Design the rearmost rib of a shopping cart's open basket: it runs up one side, across the floor and up the other. Positions are x forwards from the rear castors' swivel axes, y from the cart's middle and z above the floor, in mm.

- It rests on two 8 mm bars under the floor, at x = 54, y = ±209, with their tops at z = 481.
- Twelve 4 mm floor wires cross on top of it.
- Three belts and a 6 mm rim run round the outside. Their inner sides touch the rib at y = ±216 at the floor and ±228 at the rim. The rim's centre is at z = 920 where x = -72.
- The basket's 8 mm rear wire stands behind, at x = 9 by the floor and x = -118 by the rim. No gap may let a 40 mm object through.
- Its share of the goods is 44 N, spread across the floor.
- Outdoor use; 20,000 a year.

Carrying 44 N over the 418 mm between the bars settles the thickness. A 4 mm wire sees 244 MPa if its ends are held rigidly and 366 MPa if they are free. A 3 mm wire would see 578 MPa even with rigid ends. I take 4 mm C9D wire, ordered hard-drawn to 500 MPa so that the free-ended case is covered too. It is welded bare, then zinc-plated with the whole frame against rust outdoors.

One wire bent to a U makes both sides and the floor, so there is no joint at the loaded corners. The corners have a 6 mm centre-line radius, an inside radius of one wire diameter.

The U lies in one plane that leans back by 16°, following the basket's rear. That keeps the gap to the rear wire between 35 and 40 mm from floor to rim. The legs also spread by 12 mm each toward the top.

They end 2 mm above the rim's centre: far enough for a full weld at the crossing, yet below the rim's top, where a cut end could scratch a hand.

The model, in FreeCAD:

```python
"""Rib 1, the rearmost.

The functions give positions in the cart, but the solid lies flat: x runs across the cart, y up the legs
and z forwards, square to the U's plane. Its origin is the wire's centre in the middle of the floor,
which is at x = 54, y = 0, z = 482.8 in the cart.
"""

from math import atan2, cos, hypot, radians, sin, tan
import FreeCAD as App
import Part
from FreeCAD import Vector

TUBE = 20
KNEE_Z = 472
LEAN = 16.5
MESH, MEDIUM, ROD, HEAVY = 4, 5, 6, 8
RIB_R = 6
OVERRUN = 2
BASKET_HALF, BASKET_TAPER, FLOOR_Z, FLOOR_RISE, NOSE_X, NOSE_LEAN = 221, 5.5, 481, 4, 686, 1
RIM_BACK_Z, RIM_NOSE_Z = 924, 856
BELT_BACK_STEP = 132
BELT_NOSE_STEP = 94
RIB_FLOOR_X = 54
RIB_FLOOR_PITCH = 27.5
RIB_RIM_X = -72
RIB_RIM_PITCH = 34


def slope(angle):
    return tan(radians(angle))


def back_x(z, ahead):
    """Ahead of the leaning uprights' centre line."""
    return (KNEE_Z - z) * slope(LEAN) + ahead / cos(radians(LEAN))


def floor_z(x, above):
    """Above the plane where the floor wires lie on the ribs."""
    return FLOOR_Z + x * slope(FLOOR_RISE) + above / cos(radians(FLOOR_RISE))


def nose_x(z, ahead):
    """Ahead of the centre line of the wires that rise up the nose."""
    return NOSE_X + (z - CHIN.z) * slope(NOSE_LEAN) + ahead


def side(x, z, outside):
    """A point outside the plane where the belts lie on the left ribs."""
    return Vector(x, BASKET_HALF - x * slope(BASKET_TAPER) + outside / cos(radians(BASKET_TAPER)), z)


def belt_run(n):
    """Belt n from the top; the rim is belt 0."""
    r = (MEDIUM if n else ROD) / 2
    nose, back = RIM_NOSE_Z - n * BELT_NOSE_STEP, RIM_BACK_Z - n * BELT_BACK_STEP
    return side(nose_x(nose, MESH / 2 + r), nose, r), side(back_x(back, HOOP_AHEAD - OVERRUN), back, r)


def rib_run(n):
    """Rib n from the back; the ribs fan from the uprights' lean to the nose's."""
    low, high = RIB_FLOOR_X + (n - 1) * RIB_FLOOR_PITCH, RIB_RIM_X + (n - 1) * RIB_RIM_PITCH
    return side(low, floor_z(low, -MESH / 2), -MESH / 2), side(high, belt_z(0, high) + OVERRUN, -MESH / 2)


def belt_z(n, x):
    nose, back = belt_run(n)
    return nose.z + (back.z - nose.z) * (x - nose.x) / (back.x - nose.x)


CHIN = Vector(NOSE_X, 0, floor_z(NOSE_X, MESH / 2))
HOOP_AHEAD = (TUBE + HEAVY) / 2

n = 1
d = MESH
low, high = rib_run(n)
rise = hypot(high.x - low.x, high.z - low.z)
spread = high.y - low.y

# The bends between the floor and the two legs
turn = atan2(rise, spread)
trim = RIB_R * tan(turn / 2)
floor_end = low.y - trim
mid_x, mid_y = floor_end + RIB_R * sin(turn / 2), RIB_R * (1 - cos(turn / 2))
leg_x, leg_y = low.y + trim * cos(turn), trim * sin(turn)

path = Part.Wire([
    Part.makeLine(Vector(-high.y, rise, 0), Vector(-leg_x, leg_y, 0)),
    Part.Arc(Vector(-leg_x, leg_y, 0), Vector(-mid_x, mid_y, 0), Vector(-floor_end, 0, 0)).toShape(),
    Part.makeLine(Vector(-floor_end, 0, 0), Vector(floor_end, 0, 0)),
    Part.Arc(Vector(floor_end, 0, 0), Vector(mid_x, mid_y, 0), Vector(leg_x, leg_y, 0)).toShape(),
    Part.makeLine(Vector(leg_x, leg_y, 0), Vector(high.y, rise, 0)),
])

profile = Part.Wire([Part.makeCircle(d / 2, Vector(-high.y, rise, 0), Vector(spread, -rise, 0))])
result = path.makePipeShell([profile], True, False)
Part.show(result)
```
